The lidar mast of a mobile robot stands behind the hull's rear wall. This part joins the two; a separate clamp half closes round the mast from behind.

Datum: the mast's axis, at the height of the part's foot.

- The wall is flat, 4 mm thick, and 34 mm in front of the axis. It can be drilled, and a hand reaches its inner side.
- Inside the wall are two upright ribs, 12 mm wide, centred 41 mm either side of the axis.
- The mast's neck is 56 mm across and 92 mm high. A 67 mm collar above it rests on this part.
- The clamp half has six M5 screws, 33 mm either side of the axis, at heights of 14, 46 and 78 mm.
- An 8 mm lead passes from the mast through the wall at a height of 46 mm, in a 13 mm grommet that stands 3 mm out of the wall towards the mast.
- Free wall: 80 mm to each side.
- A 3 g jolt makes 60 N m about the part's middle, in any direction.
- Outdoors, wet. 50 a year.

I mill this from a block of 6061-T6, since so plain a shape doesn't repay a casting pattern and the bore has to be machined anyway. The body is 80 mm wide and 92 mm high, as tall as the neck it holds. Its half bore stops 0.5 mm short of the axis, so the clamp closes on the mast and not on the block.

Near the axis, screws from outside would have to start in the bore. Four M6 threads therefore face the wall and are served from inside the hull. They sit 24 mm off the axis, where almost 20 mm of metal stands behind the bore, and clear of the ribs. Tipping about the lower edge, 60 N m puts about 420 N on each upper screw.

The wall is thin, so 4 mm ears widen the foot to 116 mm. Their six M4 holes lie outside the ribs, 51 mm from the axis. A 14 mm hole at mid-height lets the lead through and clears its grommet.

The model, in CadQuery:

```python
"""Mast block."""

import cadquery as cq

PITCH = {2.5: 0.45, 3: 0.5, 4: 0.7, 5: 0.8, 6: 1, 8: 1.25, 10: 1, 16: 1.5}  # M10 and M16 are fine
CLEAR = {2.5: 2.9, 3: 3.4, 4: 4.5, 5: 5.5, 6: 6.6, 8: 9}
GROMMET_D = 13
SOCKET_D = 68
SOCKET_NECK = 56
MAST_BLOCK_W, MAST_BLOCK_H, MAST_CLAMP_Y, MAST_CLAMP_Z, MAST_BOLTS = 80, 92, 33, (14, 46, 78), (48, 50)
MAST_EAR = (116, 4)
MAST_EAR_Y = 51


def tapped(part, frame, places, m, depth, under=3):
    """Threads; a blind one has so many pitches of tap drill under it."""
    part = part.copyWorkplane(frame).pushPoints(places).hole(m, depth)
    drill = round(m - PITCH[m] + 0.01, 1)
    return part.copyWorkplane(frame).pushPoints(places).hole(drill, depth + under * PITCH[m])


FRONT = cq.Workplane("YZ", origin=(SOCKET_D / 2, 0, MAST_BLOCK_H / 2))
EAR_BACK = cq.Workplane("ZY", origin=(SOCKET_D / 2 - MAST_EAR[1], 0, 0))
CLAMP_FACE = cq.Workplane("ZY", origin=(0.5, 0, 0))

MAST_SCREWS = [(i * MAST_BOLTS[0] / 2, j * MAST_BOLTS[1] / 2) for i in (-1, 1) for j in (-1, 1)]
MAST_EAR_SCREWS = [(z, s * MAST_EAR_Y) for s in (-1, 1) for z in MAST_CLAMP_Z]
CLAMP_SCREWS = [(z, s * MAST_CLAMP_Y) for s in (-1, 1) for z in MAST_CLAMP_Z]

ears = cq.Workplane("XY", origin=(SOCKET_D / 2 - MAST_EAR[1], 0, 0)).box(
    MAST_EAR[1], MAST_EAR[0], MAST_BLOCK_H, centered=(False, True, False)
)
block = (
    cq.Workplane("XY", origin=(0.5, 0, 0))
    .box(SOCKET_D / 2 - 0.5, MAST_BLOCK_W, MAST_BLOCK_H, centered=(False, True, False))
    .union(ears)
    .cut(cq.Workplane("XY").circle(SOCKET_NECK / 2).extrude(MAST_BLOCK_H))
)
block = block.copyWorkplane(EAR_BACK).pushPoints(MAST_EAR_SCREWS).hole(CLEAR[4])
block = tapped(block, CLAMP_FACE, CLAMP_SCREWS, 5, 12)
block = tapped(block, FRONT, MAST_SCREWS, 6, 10)
block = block.copyWorkplane(FRONT).pushPoints([(0, 0)]).hole(GROMMET_D + 1, 8)  # the lidar's lead comes in through the mast's block

result = block
```
